This part joins an air cylinder, the cutting head of a small shear and the customer's bracket. Heights are from its underside, on the cylinder's axis.
- Cylinder: M22 x 1.5 body, entering 7.5 mm from below and adjustable 1.2 mm deeper. Its nut, 32 mm over the corners, bears on the underside.
- A rod end of 10 mm diameter passes through along the axis. A moving fork comes down to 23.8 mm.
- Two head plates, 38 mm wide, stand 17 mm apart and reach down to 15.8 mm. Each has two M4 screws 17 mm apart, at 20 mm height.
- Bracket: flat, possibly longer than this part, on either broad side, with two M6 screws 30 mm apart.
- Thrust: up to 124 N.
- Section at most 45 by 40 mm; mass at most 60 g.
- Dry indoor use; 1,200 a year.

I mill it from 6061-T6 and anodise it. It comes to about 47 g; steel would weigh nearly three times as much and miss the limit.

The base is 39 by 35 by 15.5 mm. At 35 mm deep it stands proud of the nut's 32 mm corners, so a long flat bracket lies clear. Above it, a tongue 17 mm thick and 8 mm high sets the plates' spacing. It ends at 23.5 mm, just under the fork.

The M22 seat has 10 mm of full thread plus run-out for the tap, which covers the cylinder's deepest setting. A 10.5 mm passage continues through the tongue for the rod end.

The M6 holes run right through but are tapped only 12 mm from each face. The untapped middle leaves 1.5 mm of wall beside the M22 thread, where a full thread would leave 1 mm. The M4 holes are tapped through and serve both plates.

CAD program (build123d, mm):

```python
"""Block."""

from build123d import *

M4 = (4, 0.7)
M6 = (6, 1)
M22 = (22, 1.5)
BLOCK_W, BLOCK_D, BLOCK_H = 39, 35, 15.5
TONGUE_H = 8  # the tongue is as wide as the plates
GAP = 17  # thickness of the tongue
BLOCK_CHAMFER = 0.5
MOUNT_PITCH = 30  # host face: two M6 holes
MOUNT_THREAD = 12  # drilled through, and tapped so deep from both faces
MOUTH = 0.3  # lead-in of the tapped holes and the passage
SEAT_THREAD, TAP_LEAD = 10, 2.5  # full M22 x 1.5 thread, and pitches of run-out beyond it; the cylinder enters 7.5 and can be set 1.2 deeper
SEAT_CORE = 16.5  # its core hole runs out through both shoulders, under the plates
PASSAGE_D = 10.5  # for the rod end and its nut
PLATE_W = 38
LOWER_PITCH, LOWER_AT = 17, 4.5
SEAT_TAP = SEAT_THREAD + TAP_LEAD * M22[1]


def pair(pitch, at):
    return [(-pitch / 2, at), (pitch / 2, at)]


def front(x, out, z, turn=0):
    """A place so far in front of the middle plane, with the piece's z toward the viewer and its y up."""
    return Location((x, -out, z), (90, 0, turn))


def rear(x, out, z, turn=0):
    """The same behind the middle plane, facing back."""
    return Rot(0, 0, 180) * front(x, out, z, turn)


def core(thread):
    """Diameter of the tap drill."""
    return thread[0] - thread[1]


MOUNT_HOLES, TONGUE_HOLES = pair(MOUNT_PITCH, BLOCK_H / 2), pair(LOWER_PITCH, BLOCK_H + LOWER_AT)

with BuildPart() as block:
    with BuildSketch() as base:
        Rectangle(BLOCK_W, BLOCK_D)
        chamfer(base.vertices(), BLOCK_CHAMFER)
    extrude(amount=BLOCK_H)
    chamfer(block.edges().group_by(Axis.Z)[0], BLOCK_CHAMFER)
    with BuildSketch(Plane.YZ):
        with Locations(*pair(BLOCK_D, BLOCK_H)):
            RegularPolygon(BLOCK_CHAMFER, 4)
    extrude(amount=BLOCK_W, both=True, mode=Mode.SUBTRACT)
    with BuildSketch(Plane.XY.offset(BLOCK_H)):
        Rectangle(PLATE_W, GAP)
    extrude(amount=TONGUE_H)
    chamfer(block.edges().group_by(Axis.Z)[-1], BLOCK_CHAMFER)
    # Seat of the cylinder and passage of its rod
    with Locations(Rot(180, 0, 0)):
        CounterSinkHole(M22[0] / 2, M22[0] / 2 + MOUTH, SEAT_TAP, 90)
        Hole(core(M22) / 2, SEAT_CORE)
    with Locations((0, 0, BLOCK_H + TONGUE_H)):
        CounterSinkHole(PASSAGE_D / 2, PASSAGE_D / 2 + MOUTH, counter_sink_angle=90)
    # Host face: two M6 holes
    with Locations(*[side(x, BLOCK_D / 2, z) for side in (front, rear) for x, z in MOUNT_HOLES]):
        CounterSinkHole(M6[0] / 2, M6[0] / 2 + MOUTH, MOUNT_THREAD, 90)
        Hole(core(M6) / 2, BLOCK_D)
    # M4 holes through the tongue, for both plates
    with Locations(*[side(x, GAP / 2, z) for side in (front, rear) for x, z in TONGUE_HOLES]):
        CounterSinkHole(M4[0] / 2, M4[0] / 2 + MOUTH, GAP, 90)

result = block.part
```
